Inside each cabinet of an air shower, a shelf separates the blower's space from the filter chamber above and carries 25 kg plus an air pressure of 600 Pa. With u from the chamber wall's face, y from the cabinet's middle and z 0 at the shelf's top, it reaches from the flanges of two door posts at u 17.2, y ±362 to ±387, to the outer wall at u 398.8, where a seam of two 1.2 mm flanges at y 0 reaches in to u 380; the end walls at y ±498.8 slide over it during assembly and carry 20 mm angles that come to rest on its top. A Ø90 pipe is welded in at u 340, y −108, and grommets for 20 and 12 mm holes sit at u 94 and 250, y 460; once welded, the hollows round it can't be reached by a spray gun, and 400 are needed a year.

No powder will reach the hidden faces, so the sheet must bring its own protection: DX51D, laser cut and folded.

The load is 250 N of weight and about 230 N of air. As a strip across the 382 mm span, 2 mm sheet under an even load sees 34 MPa and sags about 2.5 mm. Sheet of 1.2 mm would sag (2 / 1.2)³ = 4.6 times as much. Flanges of 25 mm turned down on all sides stiffen the edges and give the door posts and the outer wall a face to be welded to. Between the posts, 724 mm apart, the front flange carries half the load, 0.24 N/mm. With 25 mm of the sheet beside it (I = 5800 mm⁴, lower edge 18 mm from the axis) it sees 0.24 × 724² / 8 × 18 / 5800 = 49 MPa and sags 0.7 mm, which mild steel bears easily.

I make it 994.6 mm long, which leaves 1.5 mm at each end for the walls to slide past. Their 20 mm angles cover that gap. A slot 4.4 mm wide lets the outer wall's seam through with 1 mm on each side, and widens near the wall to clear the seam's bends. The pipe's hole is Ø90.2, so the pipe locates itself for welding.

The part in build123d (millimetres):

```python
"""Blower deck."""

import math
from build123d import *

DEPTH = 1000
CABINET_W = 400
T, T2, T3 = 1.2, 2, 3  # sheet thicknesses; the inside radius of a bend is one thickness
FLANGE = 25
CORNER_GAP, CUT_PLAY = 0.2, 0.2  # between flanges, and round what sits in a cut opening
CABLE_HOLE = 20
SENSOR_CABLE_HOLE = 12
SKIN_U, SKIN_Y = CABINET_W - T, DEPTH / 2 - T  # inner faces of the shell
SEAM_FLANGE, SHELL_R = 20, 3  # the long bends of shells, base and roof have a softer inside radius
SEAM_PLAY, SEAM_RELIEF = 1, 6.5  # slots of the shelves round the seam, and round its bends
DECK_PLAY = 1.5
REBATE_U = 16
DECK_CABLE_AT = (94, 460)
DECK_SENSOR_AT = (250, 460)
BLOWER_U, BLOWER_Y = 244, -70
SCROLL_W = 70
OUTLET_X = 61
SCROLL_TOP, SCROLL_STEP = 95, 12  # the spiral widens by one step a quarter turn, anticlockwise as seen on the shaft's end
SCROLL_IN, SCROLL_LOW, SCROLL_OUT = (SCROLL_TOP + k * SCROLL_STEP for k in (1, 2, 3))
INLET_FACE = 2 * T3 + SCROLL_W
PIPE_AT = (BLOWER_U + (OUTLET_X + SCROLL_OUT) / 2, BLOWER_Y - INLET_FACE / 2)  # in the cabinet
PIPE_D = 90
UP = (Align.CENTER, Align.CENTER, Align.MIN)


def middle(span):
    return (span[0] + span[1]) / 2


def strip(path, t, radii=()):
    """Section of folded sheet. The path runs along one face, with the metal on its left; radii: inside, bend by bend."""
    points = [Vector(*p) for p in path]
    ways = [(b - a).normalized() for a, b in zip(points, points[1:])]
    lefts = [Vector(-w.Y, w.X) for w in ways]
    with BuildSketch(mode=Mode.PRIVATE) as section:
        with BuildLine():
            for depth in (0, t):
                here = points[0] + lefts[0] * depth
                for k, (a, b) in enumerate(zip(ways, ways[1:])):
                    turn = math.atan2(a.cross(b).Z, a.dot(b))
                    setback = ((radii[k] if radii else t) + t * (turn > 0)) * math.tan(abs(turn) / 2)
                    start = points[k + 1] - a * setback + lefts[k] * depth
                    Line(here, start)
                    here = points[k + 1] + b * setback + lefts[k + 1] * depth
                    TangentArc(start, here, tangent=a)
                Line(here, points[-1] + lefts[-1] * depth)
            Line(points[0], points[0] + lefts[0] * t)
            Line(points[-1], points[-1] + lefts[-1] * t)
        make_face()
    return section.sketch


def pan(length, width, height, t, lips=(0, 0), gap=CORNER_GAP, r=0):
    """A tray on z = 0 with four flanges folded up and relieved corners; lips: returns on the flanges across x and across y; r: inside radius, if not one thickness."""
    radii, bend = [r or t] * 2, (r or t) + t
    with BuildPart(mode=Mode.PRIVATE) as tray:
        for plane, across, along, lip in ((Plane.XZ, length / 2, width / 2, lips[0]), (Plane.YZ, width / 2, length / 2, lips[1])):
            wall_top, run = height - bend * bool(lip), along - t - gap
            extrude(plane * strip([(-across, wall_top), (-across, 0), (across, 0), (across, wall_top)], t, radii), amount=along - bend, both=True)
            with BuildSketch(plane):  # the flanges run on into the corners
                with Locations(*[(s * (across - t / 2), (wall_top + bend) / 2) for s in (1, -1)]):
                    Rectangle(t, wall_top - bend)
            extrude(amount=run, both=True)
            if lip and plane == Plane.XZ:  # these returns stop short, for the punch of the last bends; beside them the flange rises to its full height
                tab = height + lip - 2 * t
                with Locations((0, 0, wall_top)):
                    with GridLocations(length - t, 2 * run - tab, 2, 2):
                        Box(t, tab, bend, align=UP)
                run -= tab + t
            if lip:
                for path in ([(across, height / 2), (across, height), (across - lip, height)], [(lip - across, height), (-across, height), (-across, height / 2)]):
                    extrude(plane * strip(path, t, radii), amount=run, both=True)
    return tray.part


def holes(plane, places, d, reach):
    """Cuts round holes through whatever lies within reach of the plane."""
    with BuildSketch(plane, mode=Mode.PRIVATE) as circles:
        with Locations(*places):
            Circle(d / 2)
    extrude(circles.sketch, amount=reach, both=True, mode=Mode.SUBTRACT)


def shelf(inner_u, half_y, flange, t, down=False):
    """A pan across the cabinet, out to the outer wall and slotted round its seam."""
    with BuildPart(mode=Mode.PRIVATE) as tray:
        with Locations((middle((inner_u, SKIN_U)), 0, 0)):
            add(pan(SKIN_U - inner_u, 2 * half_y, flange, t, gap=SHELL_R - t if half_y == SKIN_Y else CORNER_GAP), rotation=(180 * down, 0, 0))
        with Locations((CABINET_W, 0, 0)):
            Box(2 * (SEAM_FLANGE + SEAM_PLAY), 2 * (T + SEAM_PLAY), 3 * flange, mode=Mode.SUBTRACT)
            Box(2 * SEAM_RELIEF, 2 * (T + SHELL_R), 3 * flange, mode=Mode.SUBTRACT)
    return tray.part


with BuildPart() as deck:
    add(shelf(REBATE_U + T, SKIN_Y - DECK_PLAY, FLANGE, T2, down=True))
    holes(Plane.XY, [PIPE_AT], PIPE_D + CUT_PLAY, T2)
    holes(Plane.XY, [DECK_CABLE_AT], CABLE_HOLE, T2)
    holes(Plane.XY, [DECK_SENSOR_AT], SENSOR_CABLE_HOLE, T2)

result = deck.part
```
